A motor-driven circular knife is washed in place every night. Design the roof and side walls of the housing around its motor.

Datum: the axis of a 30 mm cross tube. x runs along the tube, y forward along the knife's axis, z up. In use y points 14 degrees upward.
- Front: a plate with its rear face at y = 15, 84 mm wide in its lowest 30 mm.
- Motor and spindle: 57 mm in diameter, axis at z = 46, back to y = −118. A connector on top reaches z = 82.5.
- The walls meet the cross tube. A separate floor closes the box at z = 4.
- Rear: a covered end face that stands truly upright in use, 142.5 mm behind the tube's axis, measured level. A separate 3 mm frame, welded in between the walls, forms it and carries the cover.
- Right wall: an M12 switch at y = −45, z = 17. Left wall: a cable grommet for a 9 mm hole at y = −74, z = 28.
- A removable drain screw on each side, near the lowest corner.
- A hood passes over it, 69.5 mm in inside radius about z = 58. A rib inside it, just behind the front plate's rear face, narrows that to 63 mm.
- 150 a year.

Watertightness asks for few seams, so roof and both walls are one channel, bent from 1.5 mm stainless 304. At 84 mm wide it matches the front plate and leaves 12 mm beside the motor. The roof at z = 96 leaves 12 mm over the connector for the cable's bend. Its upper corners lie 57 mm from the hood's centre, well inside 69.5 and 6 mm clear of the rib.

The walls are longer than the roof is wide, so the second bend needs a gooseneck punch.

The rear edge is cut at a slant, from y = −146 at the floor to −123 just below the roof, which brings it within a degree of upright once the knife points up. Just below the roof it ends 1.1 mm short of the true end face. The frame stands upright there, and its weld to the walls takes up the difference. Arcs of 30.2 mm let the walls sit over the cross tube for welding. Between tube and front plate the walls run right down to z = 4, where they end in a tip 0.4 mm wide. Ending them at z = 8 would spare this thin tip, but leave an opening up to 2.3 mm wide on each side. Under the tip it is 0.5 mm at most, and the tip melts into the weld that closes it. The weld must still fill both sides, or wash water gets in.

The switch gets a 12.3 mm hole and the grommet 9 mm. A 4.2 mm hole in each wall, at y = −128 and z = 13.5, takes a pressed-in M3 nut for the drain screw. It sits about 10 mm above the lowest corner, so some water can stay behind.

CAD program (CadQuery, mm):

```python
"""Head box."""

from math import cos, radians, sin
import cadquery as cq

CLINCH = {3: 4.2, 4: 5.4, 5: 6.4, 6: 8.7}  # holes for clinch nuts
ARM_D = 30
HEAD_TILT = 14
HEAD_T, BOX_W, BOX_Z0, BOX_Z1, BOX_END = 1.5, 84, 4, 96, 142.5
PAN_SCREW = (-128, 13.5)
FACE_Y = ARM_D / 2
HOOD_SWITCH, GROMMET_AT = (-45, 17), (-74, 28)  # in the box's right and left wall


def box_end(z):
    """The head's y at which its upright end face passes height z."""
    return (z * sin(radians(HEAD_TILT)) - BOX_END) / cos(radians(HEAD_TILT))


x, top = BOX_W / 2, box_end(BOX_Z1)
box = (
    cq.Workplane("XZ", origin=(0, FACE_Y, 0))
    .polyline([
        (x, BOX_Z0), (x, BOX_Z1), (-x, BOX_Z1), (-x, BOX_Z0),
        (-x + HEAD_T, BOX_Z0), (-x + HEAD_T, BOX_Z1 - HEAD_T),
        (x - HEAD_T, BOX_Z1 - HEAD_T), (x - HEAD_T, BOX_Z0),
    ])
    .close()
    .extrude(FACE_Y - box_end(BOX_Z0))
    .edges("|Y and >>Z[-2]").fillet(HEAD_T)
    .edges("|Y and >Z").fillet(2 * HEAD_T)
)
box = box.cut(
    cq.Workplane("YZ")
    .polyline([(box_end(BOX_Z0), BOX_Z0), (top, BOX_Z1 - 3 * HEAD_T), (top, BOX_Z1), (box_end(BOX_Z0), BOX_Z1)])
    .close()
    .extrude(x, both=True)
)
# the tips that it leaves at the front plate stay on, to be welded in
box = box.cut(cq.Workplane("YZ").circle((ARM_D + 0.2) / 2).extrude(x, both=True))
box = box.cut(cq.Workplane("YZ").moveTo(*PAN_SCREW).circle(CLINCH[3] / 2).extrude(x, both=True))
box = box.cut(cq.Workplane("YZ").moveTo(*HOOD_SWITCH).circle(12.3 / 2).extrude(x))
box = box.cut(cq.Workplane("YZ").moveTo(*GROMMET_AT).circle(9 / 2).extrude(-x))

result = box
```
